Brake fluid flows from a remote reservoir into a pump through this fitting. It must turn by hand towards the reservoir, then stay put.

Heights are from a shoulder in the pump's round inlet boss, positive outwards:
- above it, a 20 mm recess, with a circlip bearing at +2.4; the boss ends at +6.2
- below it, a sealing bore of 18.1 mm from -1 to -2.7, with a lead-in above, then a 16 mm well down to -7
- an O-ring 15.5 x 1.5 goes in the sealing bore
- a dust cover grips a round stem of 8.4 mm, up to +10

The hose is 8 mm inside and leaves roughly square to the boss. Nothing may stand higher than +36. The circlip is threaded on from the hose end, through which 12 mm passes.

Only reservoir head acts on the seal. DOT 4, -40 to 120 °C. The moulds have straight slides only. 20,000 a year.

Glass-filled polyamide, PA6-GF30, is stiff enough for a hose stub and can be moulded with the bend.

A flange 19.8 mm across and 2.3 mm thick sits under the circlip with 0.1 mm of play, so the elbow turns freely. The O-ring's friction holds it. On the 15.8 mm spigot the ring is squeezed by 1.5 - (18.1 - 15.8) / 2 = 0.35 mm, or 23%.

The halves part in the plane of the bend, which would leave a seam under the O-ring. The spigot is therefore moulded oversize and turned. The stem's 5 mm bore is drilled through in the same chucking, because the arm rises 12 degrees and no slanted slide is available.

The arm is 8 mm thick with a 10.5 mm bead to hold the hose, and the circlip still passes over it. The gate lies on a flat of the flange, where its stub can't scrape the recess.

The part in CadQuery (millimetres):

```python
"""Inlet elbow."""

import math
import cadquery as cq

FLANGE_D = 20
FLANGE_T = 2.4
POINT = 1 / math.tan(math.radians(59))  # depth of a drill's point for each mm of radius
STEM_D = 8.4
ELBOW_H = 16.1
ARM_RISE = 12
ARM_L = 32.5
SEAM_AT, BEAD_AT, BEAD_D, ELBOW_BORE, SPIGOT_D, SPIGOT_L = 7, 25, 10.5, 5, 15.8, 5
SPIGOT_LEAD = 0.4
GATE_FLAT = 9.3  # from the stem's axis to a flat on the flange, where the gate's stub clears the body as the elbow swivels

# the arm's outline plane, with its y along the arm
RISE = math.radians(ARM_RISE)
AT_ARM = cq.Plane(origin=(0, 0, ELBOW_H), xDir=(1, 0, 0), normal=(0, -math.sin(RISE), math.cos(RISE)))
STEM_DRILLED = ELBOW_H + 0.5


def turned(*profile, plane="XZ"):
    """A round solid about the plane's y from its (radius, height) outline."""
    return cq.Workplane(plane).polyline(profile).close().revolve(360, (0, 0, 0), (0, 1, 0))


def elbow_cores():
    bore, mouth = ELBOW_BORE / 2, SPIGOT_D / 2 - 1.4
    stem = turned((0, -SPIGOT_L), (mouth, -SPIGOT_L), (mouth - 0.9, -1.8), (bore + 0.4, 1), (0.6, 11), (0, 11.2))
    arm = turned((0, -1), (bore - 0.3, -1), (bore + 0.1, ARM_L), (0, ARM_L), plane=AT_ARM)
    return stem, arm


def elbow_moulding():
    stem, flange, spigot, tube = STEM_D / 2, FLANGE_D / 2 - 0.1, SPIGOT_D / 2, STEM_D / 2 - 0.2
    flange_top = FLANGE_T - 0.1
    upright = (
        cq.Workplane("XZ")  # spigot and flange
        .moveTo(0, -SPIGOT_L)
        .lineTo(spigot - SPIGOT_LEAD, -SPIGOT_L)
        .lineTo(spigot, 1 - SPIGOT_L)
        .lineTo(spigot, 0)
        .lineTo(flange, 0)
        .lineTo(flange, flange_top)
        .lineTo(stem + 1, flange_top)
        .tangentArcPoint((stem, flange_top + 1), relative=False)
        .lineTo(stem, ELBOW_H)
        .tangentArcPoint((0, ELBOW_H + stem), relative=False)
        .close()
        .revolve(360, (0, 0, 0), (0, 1, 0))
    )
    beyond_flat = cq.Workplane("YZ", origin=(GATE_FLAT, 0, 0)).rect(2 * FLANGE_D, 2 * FLANGE_D).extrude(FLANGE_D)

    bead_corner = cq.selectors.BoxSelector((tube + 0.15, BEAD_AT - 0.5, -1), (BEAD_D, BEAD_AT + 0.5, 1))
    end_corner = cq.selectors.BoxSelector((tube + 0.15, ARM_L - 0.5, -1), (BEAD_D, ARM_L + 0.5, 1))
    outline = (
        cq.Sketch()  # for a hose of 7 to 8 inside
        .polygon([
            (0, 0), (tube + 0.1, 0), (tube + 0.1, SEAM_AT), (tube, SEAM_AT), (tube, BEAD_AT), (BEAD_D / 2, BEAD_AT),
            (BEAD_D / 2, BEAD_AT + 3), (tube + 0.3, BEAD_AT + 5.5), (tube + 0.2, ARM_L), (0, ARM_L), (0, 0),
        ])
        .vertices(cq.selectors.BoxSelector((tube, BEAD_AT + 1, -1), (BEAD_D, ARM_L - 1, 1)))
        .fillet(3)
        .reset()
        .vertices(bead_corner + end_corner)
        .fillet(0.5)
        .reset()
    )
    arm = cq.Workplane(AT_ARM).placeSketch(outline).revolve(360, (0, 0, 0), (0, 1, 0))

    stem_core, arm_core = elbow_cores()
    return upright.cut(beyond_flat).union(arm).cut(stem_core).cut(arm_core)


# the stem is drilled and the spigot turned, as the mould has no slanted slide
drilled = turned(
    (0, 0), (ELBOW_BORE / 2, 0), (ELBOW_BORE / 2, STEM_DRILLED), (0, STEM_DRILLED + ELBOW_BORE / 2 * POINT)
)

result = elbow_moulding().cut(drilled)
```
